This wheel turns a quadcopter's rotor shaft and passes the rotor's lift into a bearing. Datum: the bearing's underside on the rotor axis, z = 0; the wheel hangs below.

- Pinion: nylon, 11 teeth, module 0.3, 20°, profile shift +0.3, teeth from z = -3.2 to -0.2, centre distance 11.30 mm including 0.05 of clearance.
- Bearing: inner ring 3.9 mm across, outer ring's bore 5.2 mm. Only the inner ring may be touched.
- Shaft: 3 mm, lower end at z = -6, with a flat 0.8 mm deep over its last 2.5 mm. It must be located along its length.
- Housing: 21.7 mm across inside, with spokes and a ledge above whose undersides are at z = 0.
- 6 mN m, 0.5 N of lift, 5,500 rpm, no lubricant.
- Low mass; 40,000 a year.

From the centre distance, 2 × 11.25 / 0.3 - 11 gives 64 teeth. With the shift of -0.3 the wheel is 19.6 mm across, which leaves 1 mm to the housing. The tooth force is 6 / 9.6 = 0.6 N, so a 2 mm face is enough.

Acetal runs dry against the nylon pinion. All teeth lie in one mould half, and the wheel is fed at the end of its hub, away from the teeth.

Mass comes out of the middle: the web is 1.1 mm thick, with six windows and 2.6 mm spokes.

The hub rises in a cone to 4.1 mm across at z = 0. It bears on the inner ring and stays clear of the outer one. Below the teeth it drops 3.4 mm, so the bore is 6 mm long. That bore is 0.08 mm tight and carries the lift, while a flat inside takes the torque and stops the shaft's shoulder.

CAD program (CadQuery, mm):

```python
"""Main gear. Here z = 0 is the underside of the teeth, 2.6 mm below the brief's datum; the same side is up."""

from math import acos, cos, degrees, pi, radians, sin, tan
import cadquery as cq

DRAFT = 0.8
LEAD_IN = 0.3
ROOT_R = 0.4  # in moulded inside corners
MODULE, PRESSURE_ANGLE, SHIFT, BACKLASH = 0.3, 20, 0.3, 0.02
GEAR_TEETH = 64
GEAR_Z, GEAR_FACE, GEAR_WEB, GEAR_RIM_D = 20.4, 2, 1.1, 16.4
GEAR_HUB_D, GEAR_HUB_DROP = 5.2, 3.4
GEAR_PRESS = 0.08
GEAR_WINDOWS, GEAR_WINDOW_R, GEAR_SPOKE = 6, (4.6, 7.4), 2.6
INNER_RING_D = 3.9
SHAFT_D = 3
FLAT_DEPTH, FLAT_L = 0.8, 2.5  # of the flat at the shaft's lower end, whose shoulder stops on the key in the bore
DECK_Z = 23  # underside of bearing, spokes and ledge, the brief's z = 0; like GEAR_Z, counted from the quadcopter's floor


def lean(height):
    """How far a drafted wall leans over that height."""
    return height * tan(radians(DRAFT))


def polar(r, angle):
    return r * cos(radians(angle)), r * sin(radians(angle))


def turned(*points):
    """A round solid about z, from its half profile in (r, z)."""
    return cq.Workplane("XZ").polyline(points).close().revolve(360, (0, 0), (0, 1))


def spur(teeth, shift, first):
    """An involute outline; its first tooth points at that angle."""
    pitch, alpha = MODULE * teeth / 2, radians(PRESSURE_ANGLE)
    base, tip, root = pitch * cos(alpha), pitch + MODULE * (1 + shift), pitch - MODULE * (1.25 - shift)
    thick = MODULE * (pi / 2 + 2 * shift * tan(alpha)) - BACKLASH

    def flank(r, at, side):
        roll = acos(base / r)
        return polar(r, at + side * degrees(thick / (2 * pitch) + tan(alpha) - alpha - tan(roll) + roll))

    middle = (root + tip) / 2
    outline = cq.Workplane("XY").moveTo(*flank(root, first - 360 / teeth, 1))
    for at in (first + k * 360 / teeth for k in range(teeth)):
        outline = (
            outline.lineTo(*flank(root, at, -1))
            .threePointArc(flank(middle, at, -1), flank(tip, at, -1))
            .lineTo(*flank(tip, at, 1))
            .threePointArc(flank(middle, at, 1), flank(root, at, 1))
        )
    return outline.close()


top = DECK_Z - GEAR_Z
gear = spur(GEAR_TEETH, -SHIFT, 180 / GEAR_TEETH).extrude(GEAR_FACE)
gear = gear.cut(
    turned(
        (0, GEAR_WEB),
        (GEAR_RIM_D / 2 - lean(GEAR_FACE - GEAR_WEB), GEAR_WEB),
        (GEAR_RIM_D / 2, GEAR_FACE),
        (0, GEAR_FACE),
    )
)

windows = cq.Sketch().circle(GEAR_WINDOW_R[1]).circle(GEAR_WINDOW_R[0], mode="s")
for k in range(GEAR_WINDOWS // 2):  # each bar makes two opposite spokes
    windows = windows.rect(4 * GEAR_WINDOW_R[0], GEAR_SPOKE, angle=k * 360 / GEAR_WINDOWS, mode="s")
windows = windows.vertices().fillet(0.4)
gear = gear.cut(cq.Workplane("XY").placeSketch(windows).extrude(GEAR_FACE))

# Hub; its cone bears on the lower bearing's inner ring
gear = gear.union(
    turned(
        (0, -GEAR_HUB_DROP),
        (GEAR_HUB_D / 2 - lean(GEAR_HUB_DROP), -GEAR_HUB_DROP),
        (GEAR_HUB_D / 2, 0),
        (GEAR_HUB_D / 2, GEAR_FACE),
        (INNER_RING_D / 2 + 0.1, top),
        (0, top),
    )
)
gear = (
    gear.edges("%CIRCLE")
    .filter(lambda e: e.IsClosed() and -0.1 < e.Center().z < GEAR_WEB + 0.1)
    .fillet(ROOT_R)
)

# Bore, with a flat that the shaft's shoulder stops on
bore_r = (SHAFT_D - GEAR_PRESS) / 2
gear = gear.cut(
    turned(
        (0, -GEAR_HUB_DROP),
        (bore_r, -GEAR_HUB_DROP),
        (bore_r, top - LEAD_IN),
        (bore_r + LEAD_IN / 2, top),
        (0, top),
    )
)
key = cq.Workplane("XY", origin=(0, SHAFT_D / 2 - FLAT_DEPTH, -GEAR_HUB_DROP)).box(
    SHAFT_D, FLAT_DEPTH + 0.1, FLAT_L, centered=(True, False, False)
)
gear = gear.union(key)

result = gear
```
